In each cheek of a camera fork, a rubber X-ring seals a turning 10 mm shaft, and a ball bearing sits just outside it. The X-ring lies in a 13.2 mm bore that opens into the bearing's 14.99 mm seat. The bearing starts 1 mm above that step. Its fixed outer ring is 15 mm outside and 12.1 mm inside; its inner ring, 11.6 mm across, turns with the shaft. This part fills the 1 mm and closes the seal's groove, so that the X-ring cannot creep into the bearing. It sits in damp and sees only a few newtons from water pressure. 400 a year.

A loose washer lets the X-ring be laid into an open bore instead of being folded into a closed groove. It is 14.94 mm across, drops into the bearing's seat and rests on the step with a ring 0.87 mm wide.

Its bore of 10.2 mm leaves 0.1 mm round the shaft, too little for the rubber to squeeze through and enough not to rub. The rim is the full 1 mm thick, so the bearing's outer ring holds it down. Inside 13.2 mm the face on the bearing's side is relieved by 0.2 mm. A flat washer would drag on the turning inner ring.

303 stainless does not rust beside the seal. The washer is turned, drilled, relieved and parted off the bar.

CAD program (build123d, mm):

```python
"""Seal washer. Closes an X-ring's groove.

z runs outward along the shaft from the fork's middle: the step lies at z = 26.5, and the bearing starts at z = 27.5.
"""

from build123d import *

CHEEK_FLOOR = 30.5
TRUNNION_D = 10
TRUNNION_BEARING = (TRUNNION_D, 15, 3)
X_RING_Y = (24.5, 26.5)


def outline(points):
    """A face through corners (x, y) or (x, y, radius)."""
    with BuildSketch() as s:
        with BuildLine():
            Polyline(*[p[:2] for p in points], close=True)
        make_face()
        for x, y, r in (p for p in points if len(p) > 2):
            fillet(s.vertices().sort_by_distance((x, y, 0))[0], r)
    face = s.sketch.face()
    return face if face.normal_at().Z > 0 else -face


def turned(profile):
    """A solid about z from a half section of (r, z)."""
    with BuildPart() as p:
        revolve(Plane.XZ * outline(profile), Axis.Z)
    return p.part


WASHER_Y = (X_RING_Y[1], CHEEK_FLOOR - TRUNNION_BEARING[2])
SEAL_WASHER = [(5.1, WASHER_Y[0]), (7.47, WASHER_Y[0]), (7.47, WASHER_Y[1]), (6.6, WASHER_Y[1]), (6.6, WASHER_Y[1] - 0.2), (5.1, WASHER_Y[1] - 0.2)]

with BuildPart() as p:
    add(turned(SEAL_WASHER))

result = p.part
```
